Behind the parachute's bay of a pusher drone, a cross frame closes the bay and carries the motor's speed controller. The fuselage tube has a 157 mm bore; y runs across and z up from its axis. Above z = 52 the tube is cut open at the sides and top; the parachute's lid, of the same bore, lies there and must lift off freely. The frame stands over the wing, whose top is at z = -69 here. Side strips 14 mm high lie at z = 0 with inner faces at y = ±72, and lead channels directly below them, outside y = ±64, reach down to z = -22.5. The controller weighs 170 g, hangs on the aft face and has two M3 threads at y = ±30, z = 26; launch loads it with 7 N. Some 50 mm further aft, four M4 cap screws with 9 mm washers hold the tail cone, on a 68 mm radius at 45°, 135°, 211° and 329° from the +y side. They must be reachable from the bay. The yearly number is 40.

Loads are small here, so what shapes the frame is what has to pass through it. It is 6 mm birch plywood, laser-cut, with its round edge bonded to the tube up to z = 52. Above that the edge stays free of glue, since the lid lies only 0.1 mm off it.

Four 10 mm holes lie in line with the tail cone's screws. The 7 mm cap heads and their 9 mm washers pass through them as well as the key, so the cone can come off with the parachute out, the propeller off and the frame still bonded in. In 9 mm holes the washers would have no play, and could jam there or drop beside the motor. 5.4 mm of wood stays between each hole and the rim.

The foot is cut level at z = -68.4, which clears the wing. Side notches fit the strips and continue down over the lead channels. Two 3.4 mm holes take the controller's screws from the bay side. A rounded opening of 84 × 42 mm below the controller saves weight, and the top is cut flat at z = 72.

The part in OpenSCAD (millimetres):

```openscad
// Rear frame.

$fn = 96;

AXIS_Z = 310;  // height of the fuselage's axis
BOND = 0.2;  // play of a glued seat across it
GLUE_LINE = 0.1;  // and on one face
THICK_PLY = 6;
CLEAR_3 = 3.4;
WING_Z = 228;
CHORD = 400;
CROWN = 0.088;  // height above the chord, as a share of it
EDGE = 0.5;  // half the thickness of a trailing edge
BODY_R = 80;
BODY_WALL = 1.5;
INSIDE_R = BODY_R - BODY_WALL - GLUE_LINE;
REAR_FRAME_X = -339;
SILL = [6, 14];
SILL_Y = 75;
CONDUIT_Y = 64;
CONDUIT_Z = -22.5;
ESC_Z = 26;
ESC_SCREWS = 60;
CONE_SCREW_R = 68;
CONE_SCREW_ANGLES = [45, 135, 211, 329];

// NACA four-digit thickness at a share of the chord, 1 at its greatest.
function fullness(s) =
    2.969 * sqrt(s) - 1.26 * s - 3.516 * pow(s, 2) + 2.843 * pow(s, 3) - 1.036 * pow(s, 4);

// Height of the wing's upper surface above its chord.
function surface_z(x) =
    let (s = -x / CHORD) CROWN * CHORD * fullness(s) + EDGE * s;

// Height of a frame's foot where it stands on the wing.
function over_wing(x) = WING_Z - AXIS_Z + surface_z(x + THICK_PLY / 2) + 0.8;

module oblong(x0, x1, y0, y1) {
    translate([x0, y0]) square([x1 - x0, y1 - y0]);
}

module rounded_oblong(x0, x1, y0, y1, r) {
    offset(r = r) offset(delta = -r) oblong(x0, x1, y0, y1);
}

module round_cutout(x, y, d) {
    translate([x, y]) circle(d = d);
}

module sill_notches() {
    for (side = [1, -1])
        translate([side * (SILL_Y + 2), 0])
            square([SILL[0] + 4 + BOND, SILL[1] + BOND], center = true);
}

module conduit_notches() {
    for (side = [0, 1])
        mirror([side, 0])
            rounded_oblong(CONDUIT_Y, 90, CONDUIT_Z, 0, 2);
}

module features() {
    sill_notches();
    conduit_notches();
    oblong(-90, 90, -90, over_wing(REAR_FRAME_X));
    oblong(-90, 90, 72, 90);
    rounded_oblong(-42, 42, -52, -10, 14);
    for (side = [1, -1])
        round_cutout(side * ESC_SCREWS / 2, ESC_Z, CLEAR_3);
    for (angle = CONE_SCREW_ANGLES)  // for the driver, and for the screws with their 9 mm washers
        round_cutout(CONE_SCREW_R * cos(angle), CONE_SCREW_R * sin(angle), 10);
}

// The profile's x is the aircraft's y, its y is up.
rotate([90, 0, 90])
    linear_extrude(THICK_PLY, center = true)
        difference() {
            circle(INSIDE_R, $fn = 360);
            features();
        }
```
